- Middle section of a small servo's case. It surrounds motor, circuit board and position sensor, and carries the motor's heat outside: 2.6 W.
- Datum: middle of the lower seam, z up, x along the case.
- Covers meet it at z 0 and z 21.5. Both are 40 x 20 mm with 0.7 mm corners. Each has a 0.6 mm sealing ring in a groove 0.38 to 1.08 mm in from the edge.
- The upper cover enters 2.4 mm deep, 37.5 x 17.5 mm. The lower one has lips of the same outline, 1.1 mm high.
- Motor: 17 mm across, axis at x 10.1, z 1.1 to 19.1, hung from above. It must not be touched.
- Board: x −18.6 to 1.2, 17.2 mm wide, the two corners at the −x end cut by 3.7 mm, top at z 3.5. It must not lift off its pegs.
- Sensor and its seat: axis at x −10, reaching 6.2 mm from it along the case and 7.8 mm across, above z 10.
- Four M2 screws pass through at (±17.6, ±7.6).
- Splashed outdoors. 100,000 a year.

The heat calls for metal, and everything inside runs straight up and down, so one constant section will do. I extrude it in 6063, saw it to 21.5 mm, machine the ends and anodise it.

The cradle is extruded at 16.9 mm and bored to 17.3 mm, which leaves 0.15 mm round the motor. Over 15.3 mm of height, that air gap passes about 0.14 W/K, so 2.6 W costs some 18 K.

The screw ports are 2.3 mm wide and open inward through 1.3 mm slits. The die then needs no thin, free-standing cores.

Each end is rebated to 37.6 x 17.6 mm, which gives the covers 0.05 mm of play a side and leaves a 1.2 mm rim under the sealing ring. The lower rebate is 3.6 mm deep. Its floor stands 0.1 mm above the board, and the cradle's wall and the corner gussets overlap the board's edge there, so it stays on its pegs.

CAD program (CadQuery, mm):

```python
"""Shell."""

import math
import cadquery as cq

CASE_L, CASE_W, CASE_R = 40, 20, 0.7
Z_SHELL = 4
Z_DECK = 25.5
SCREW_X, SCREW_Y = 17.6, 7.6
SCREWS = [(sx * SCREW_X, sy * SCREW_Y) for sx in (-1, 1) for sy in (-1, 1)]
GUSSET = 2.1  # from a screw's axis to the slanted corner of each room
MESH_1 = (0.3, 20, (10, 0.45, 3.8), (50, -0.45, 15.3))
MESH_4 = (0.6, 25, (9, 0.2, 6.85), (28, -0.2, 17.6))  # of these two gear pairs only the centre distances count here: they place the motor


def pinion(mesh):
    """Module, teeth, shift, pressure angle and tip diameter of a mesh's small gear."""
    module, angle, (teeth, shift, tip), _ = mesh
    return module, teeth, shift, angle, tip


def wheel(mesh):
    module, angle, _, (teeth, shift, tip) = mesh
    return module, teeth, shift, angle, tip


def centres(mesh):
    return mesh[0] * (pinion(mesh)[1] + wheel(mesh)[1]) / 2


X_OUT = -10
X_MID = X_OUT + centres(MESH_4)  # gear axis between the sensor's and the motor's
X_MOTOR = X_MID + centres(MESH_1)
SHELL_WALL, CRADLE_WALL, CORNER_R = 1.25, 1.2, 0.8
PORT_D, PORT_SLIT = 2.3, 1.3  # open screw ports of the extrusion
REBATE_L, REBATE_W, REBATE_R, TOP_REBATE, LOW_REBATE = 37.6, 17.6, 1.2, 2.6, 3.6
SHELL_BREAK = 0.1
CRADLE_D = 17.3  # the motor hangs from the upper cover; the cradle stands 0.15 clear of it and takes its heat

height = Z_DECK - Z_SHELL


def room_block(length, width, gusset=GUSSET):
    """A room of the case, with its corners cut off in front of the screws."""
    cut = (length + width) / 2 - (SCREW_X + SCREW_Y - gusset * math.sqrt(2))
    return (
        cq.Workplane("XY")
        .box(length, width, height, centered=(True, True, False))
        .edges("|Z")
        .chamfer(cut)
        .edges("|Z")
        .fillet(CORNER_R)
    )


def motor_cylinder(radius):
    return cq.Workplane("XY").center(X_MOTOR, 0).circle(radius).extrude(height)


def rebate(depth):
    """Room for a cover's lip, upwards from z = 0, with a broken edge at its mouth."""
    mouth = (
        cq.Sketch()
        .rect(REBATE_L + 2 * SHELL_BREAK, REBATE_W + 2 * SHELL_BREAK)
        .vertices()
        .fillet(REBATE_R + SHELL_BREAK)
    )
    return (
        cq.Workplane("XY")
        .box(REBATE_L, REBATE_W, depth, centered=(True, True, False))
        .edges("|Z")
        .fillet(REBATE_R)
        .union(cq.Workplane("XY").placeSketch(mouth).extrude(SHELL_BREAK, taper=45))
    )


# The extrusion: a room for board and potentiometer, the motor's cradle, and an open port for each screw
room = (
    room_block(CASE_L - 2 * SHELL_WALL, CASE_W - 2 * SHELL_WALL)
    .cut(motor_cylinder(CRADLE_D / 2 + CRADLE_WALL))
    .edges("|Z")
    .edges(">X")
    .fillet(CORNER_R)
)
shell = (
    cq.Workplane("XY")
    .box(CASE_L, CASE_W, height, centered=(True, True, False))
    .edges("|Z")
    .fillet(CASE_R)
    .faces("<Z or >Z")
    .edges()
    .chamfer(SHELL_BREAK)
    .cut(room)
    .cut(motor_cylinder(CRADLE_D / 2))
    .cut(cq.Workplane("XY").pushPoints(SCREWS).circle(PORT_D / 2).extrude(height))
)
for x, y in SCREWS:
    slit = (
        cq.Workplane("XY")
        .box(GUSSET + CORNER_R, PORT_SLIT, height, centered=(False, True, False))
        .rotate((0, 0, 0), (0, 0, 1), math.degrees(math.atan2(-y / SCREW_Y, -x / SCREW_X)))
        .translate((x, y, 0))
    )
    shell = shell.cut(slit)

# Rebates for the upper cover and for the lower cover's lips; the floor of the lower one keeps the board on its pegs
shell = shell.cut(rebate(TOP_REBATE).mirror("XY").translate((0, 0, height))).cut(rebate(LOW_REBATE))

result = shell
```
